At a robot's elbows and wrists a drum turns between two rigid fork cheeks, and opposite the drive it runs on a 20 x 27 x 4 mm ball bearing whose outer face is our datum. The drum goes in between the closed cheeks first, so this part comes afterwards from outside, through a cheek that spans 0.5 to 5.5 mm from the datum and has a 22 mm bore, opening to 35.4 mm over its outer 2 mm, with three M2.5 threads on a 28 mm circle; a trim disc then covers it flush at 5.5 mm. It carries up to 660 N across its axis, must come out again for service, and is needed 240 times a year.

Since the fork cannot be spread, the journal has to be a loose piece that slides in by hand. It is turned from 7075 bar with all its diameters on one axis.

The journal is 19.98 mm and the pilot 21.98 mm, each 0.02 under its bore. That is close enough to locate and loose enough to push in, and the sliding journal leaves it to the drive's bearing to place the fork endways. The load gives 660 / (20 × 4) = 8.25 MPa under the bearing, so aluminium is enough. The part is tumbled and not anodised.

A flange 35 mm wide and 2 mm thick holds it with three countersunk M2.5 screws. Their heads are about 1.6 mm deep, so they stay under the trim disc. An M6 thread through the middle takes a handle to draw the pin out.

The part in FreeCAD (millimetres):

```python
"""Idler pin. It slides by hand into the cheek and into the bearing, whose face is z = 0, and is screwed down by its flange; its thread takes a handle."""

import math
import FreeCAD as App
import Part
from FreeCAD import Vector

LEAD_IN = 0.4  # chamfer on bores, spigots and seats
SLIDE = 0.02  # play of the journal in the bearing and of the pilot in the cheek
GAP = 0.5  # running gap between two links
CLEAR = {2: 2.4, 2.5: 2.9, 3: 3.4, 4: 4.5, 5: 5.5, 6: 6.6}
COUNTERSINK = 2.24  # ISO 10642 head, in thread diameters
IDLER = (20, 27, 4)
IDLER_SHOULDER = 22
CAP_T = 1.5
DRUM_W, CHEEK_OUT = 32.5, 39.5  # half widths of all drums and forks
PIN_FLANGE, PIN_SCREW, PIN_SCREWS = (35, 2), (2.5, 5), (28, 3, 90)  # of the idler pin: diameter and thickness; thread and length; circle, number and first angle


def polar(radius, angle):
    return radius * math.cos(math.radians(angle)), radius * math.sin(math.radians(angle))


def ring_of(diameter, count, first=0):
    return [polar(diameter / 2, first + 360 * k / count) for k in range(count)]


def spigot(diameter, bottom, top, chamfer):
    """An upright cylinder with a chamfer around its lower end."""
    r = diameter / 2
    tip = Part.makeCone(r - chamfer, r, chamfer, Vector(0, 0, bottom))
    body = Part.makeCylinder(r, top - bottom - chamfer, Vector(0, 0, bottom + chamfer))
    return tip.fuse(body)


def countersink(thread, depth, places):
    """Countersunk holes for heads whose tops lie at the places."""
    head = COUNTERSINK * thread
    sink = (head - CLEAR[thread]) / 2
    tools = []
    for place in places:
        tools.append(Part.makeCone(CLEAR[thread] / 2, head / 2, sink, place - Vector(0, 0, sink)))
        tools.append(Part.makeCylinder(CLEAR[thread] / 2, depth, place - Vector(0, 0, depth)))
    return tools


def pin_screw_places():
    """On the idler pin's flange, from the face of its bearing."""
    return [Vector(x, y, CHEEK_OUT - CAP_T - DRUM_W) for x, y in ring_of(*PIN_SCREWS)]


(flange, thick), end, pilot = PIN_FLANGE, CHEEK_OUT - CAP_T - DRUM_W, IDLER_SHOULDER - SLIDE

pin = Part.makeCylinder(flange / 2, thick, Vector(0, 0, end - thick))
pin = pin.multiFuse([
    spigot(pilot, GAP, end - thick, 0.3),
    spigot(IDLER[0] - SLIDE, -IDLER[2], GAP, LEAD_IN),
]).removeSplitter()

thread = Part.makeCylinder(6 / 2, end + IDLER[2], Vector(0, 0, -IDLER[2]))
pin = pin.cut([thread] + countersink(PIN_SCREW[0], thick, pin_screw_places())).removeSplitter()

result = pin
Part.show(result)
```
